- Holds a 9.5 kg battery module between two frames of a drone.
- Datum: the middle of the module's underside, which is 170 mm wide and 205 mm long. The edges round it are chamfered by 1.2 mm.
- The frames' faces are 206 mm apart. Each has two M4 bolt holes, 70 mm to each side and 10 mm below the datum. The frames are set against the tray's ends and bolted to it before they are glued into the hull.
- A strap 25 mm wide passes round module and tray at mid-length. It holds the module when the aircraft lies on its back.
- Below the datum only 4.5 mm is free, except within 10 mm of the frames, where 17 mm is.
- On one of the two trays, two 14 mm pins bear from below, with springs of 24 N, 56 mm to each side and 85 mm toward one end.
- Load: 280 N down in a gust. At launch the module leans on the frames themselves.
- Number: two per aircraft, 80 a year.

With so little depth under the module, the floor must be thin and the bolts must go at the ends. I cut the tray from 1.5 mm 5052 sheet, which bends to a 1.5 mm radius without cracking.

A lip at each end is bent down 15 mm and bolted flat against its frame. Four bolts share 280 N, or 70 N each. Rails 26 mm high are bent up along the sides; they stiffen the floor and leave the module 0.4 mm on each side. They stop 5 mm short of the ends, so that the bends don't run into each other.

Four 56 mm windows save about 40 g. They leave a 40 mm band across the middle for the strap, and solid metal where the spring pins bear. The pattern is the same at both ends, so the tray fits either way round.

CAD program (CadQuery, mm):

```python
"""Battery tray. Rails bent up, and a lip bent down at each end.
z = 0 is the underside of its floor, 1.5 mm below the module's underside; y runs along the module."""

import cadquery as cq

THICK_PLY = 6
FRONT_FRAME = (786, THICK_PLY, 46)
FORE_WING_FRAME = (998, 4, 68)
BATTERY = (170, 205, 138)
BATTERY_Z = -72
TRAY_T, TRAY_R, TRAY_RAIL, TRAY_LIP, TRAY_BOLT_X, TRAY_BOLT_Z = 1.5, 1.5, 26, 15, 70, -82
TRAY = (BATTERY[0] + 2 * TRAY_T + 0.8, FORE_WING_FRAME[0] - sum(FRONT_FRAME[:2]))
SIDES = (1, -1)  # left and right, or one end and the other

TRAY_BOLTS = [(side * TRAY_BOLT_X, TRAY_BOLT_Z) for side in SIDES]


def channel(width, length, height, thickness=TRAY_T, radius=TRAY_R):
    """A channel along y, open at the top: its floor lies on z = 0."""
    inside = (
        cq.Workplane("XY", origin=(0, 0, thickness))
        .box(width - 2 * thickness, length, height, centered=(True, True, False))
        .edges("|Y and <Z")
        .fillet(radius)
    )
    return (
        cq.Workplane("XY")
        .box(width, length, height, centered=(True, True, False))
        .edges("|Y and <Z")
        .fillet(radius + thickness)
        .cut(inside)
    )


TRAY_WINDOWS = [(a * 40, b * 48) for a in SIDES for b in SIDES]
TRAY_LIP_W, TRAY_WINDOW_D = 160, 56

width, length = TRAY
rails = channel(width, length - 2 * (TRAY_R + TRAY_T) - 4, TRAY_RAIL)
lips = (
    channel(length, TRAY_LIP_W, TRAY_LIP)
    .rotate((0, 0, 0), (0, 1, 0), 180)
    .rotate((0, 0, 0), (0, 0, 1), 90)
    .translate((0, 0, TRAY_T))
)
windows = cq.Workplane("XY").pushPoints(TRAY_WINDOWS).circle(TRAY_WINDOW_D / 2).extrude(TRAY_T)
bolts = (
    cq.Workplane("XZ", origin=(0, 0, TRAY_T - BATTERY_Z))
    .pushPoints(TRAY_BOLTS)
    .circle(4.5 / 2)
    .extrude(length, both=True)
)

result = rails.union(lips).cut(windows).cut(bolts)
```
